A crawler's camera head hangs on its lift by this plate, which also closes the head's sealed room. From the pan axis and the plate's outer face, y forward: the housing meets it at y 8, with an opening of 100 × 98 mm and 8.5 mm corners, a cord seal on a line 105 × 103 mm, and M4 threads at x ±58, z ±35. Two link brackets bolt on from behind with M5 screws, at x ±26, z 22 and 44, and at x ±35, z −22 and −44. Cheeks at x ±68 are held by M3 screws at y 4, z −45, 0 and 45. The room holds 0.5 bar of gas and must stand 1 bar from outside, in sewage. 200 are made a year.

Eight bracket screws enter a sealed room's wall, and none may break through. That decides the thickness.

The plate is 8 mm at its rim, 136 × 112 mm. A spigot of 99.7 × 97.7 mm stands 4 mm into the housing and centres it. There the plate is 12 mm thick, so the M5 holes, drilled 9 mm deep, end with 3 mm of metal before the room.

It is milled from 6061-T6 plate, inside first, and anodised. Between the bracket screws the inside is pocketed 9 mm deep, down to 3 mm. Taken as a clamped 92 mm square, that floor sees 0.31 × 0.1 × 92² / 3² = 29 MPa at 1 bar.

The gas inside pushes outward with 0.05 × 105 × 103 = 540 N, or 135 N on each M4 screw. Their heads are sunk 4.2 mm, and they sit outside the seal line. The cheeks' M3 holes are tapped into the edges.

The part in CadQuery (millimetres):

```python
"""Back plate."""

import cadquery as cq

PITCH = {2: 0.4, 2.5: 0.45, 3: 0.5, 4: 0.7, 5: 0.8, 6: 1, 8: 1.25}  # ISO 261 coarse
CLEAR = {2: 2.4, 3: 3.4, 4: 4.5, 5: 5.5, 8: 9}  # ISO 273 medium
SEAT = {2: 4.3, 3: 6, 4: 8, 5: 9.5}  # counterbores for ISO 4762 heads
LINK_RISE = 66
CARRIER_W = 136
CARRIER_H = 112
BACK_T = 8
CARRIER_ROOM = (100, 98, 8.5)
BACK_SPIGOT = 4
BACK_SCREWS = [(s * 58, t * 35) for s in (-1, 1) for t in (-1, 1)]
CHEEK_BACK_SCREWS = [(BACK_T / 2, z) for z in (-45, 0, 45)]
POCKET_DEPTH = 9
BACK_POCKETS = [(92, 32, 0, 0), (40, 90, 0, 0), (58, 45, 0, -22.5), (14, 45, -39, 22.5), (14, 45, 39, 22.5)]  # width, height and middle of the lightening in the plate's inside
BRACKET_PITCH = 22
UPPER_SCREW_X = 26
LOWER_SCREW_X = 35
SIDES = (-1, 1)


def tap(body, workplane, points, d, depth):
    """Blind tapped holes, drilled two pitches deeper than the thread."""
    core = round(d - PITCH[d] + 0.001, 1)
    return body.copyWorkplane(workplane).pushPoints(points).cboreHole(core, d, depth, depth + 2 * PITCH[d])


def rounded(width, height, radius):
    return cq.Sketch().rect(width, height).vertices().fillet(radius)


def bracket_screws(x):
    return [(s * x, t * BRACKET_PITCH / 2) for s in SIDES for t in SIDES]


outer = cq.Workplane("XZ")
inner = cq.Workplane("XZ", origin=(0, BACK_T + BACK_SPIGOT, 0))

plate = (
    cq.Workplane("XY")
    .box(CARRIER_W, BACK_T, CARRIER_H, centered=(True, False, True))
    .faces("<Y")
    .edges("|X")
    .chamfer(2)
)
spigot = rounded(*(size - 0.3 for size in CARRIER_ROOM))
plate = plate.union(inner.placeSketch(spigot).extrude(BACK_SPIGOT))

# Each is (width, height, x, y).
for width, height, x, y in BACK_POCKETS:
    pocket = inner.center(x, y).placeSketch(rounded(width, height, 6.5)).extrude(POCKET_DEPTH)
    plate = plate.cut(pocket)

plate = plate.copyWorkplane(outer).pushPoints(BACK_SCREWS).cboreHole(CLEAR[4], SEAT[4], 4.2, BACK_T)

for x, level in ((UPPER_SCREW_X, LINK_RISE / 2), (LOWER_SCREW_X, -LINK_RISE / 2)):
    plate = tap(plate, outer, [(u, level + v) for u, v in bracket_screws(x)], 5, 7.4)

for s in SIDES:
    side = cq.Workplane(cq.Plane(origin=(s * CARRIER_W / 2, 0, 0), xDir=(0, 1, 0), normal=(s, 0, 0)))
    plate = tap(plate, side, CHEEK_BACK_SCREWS, 3, 7)

result = plate
```
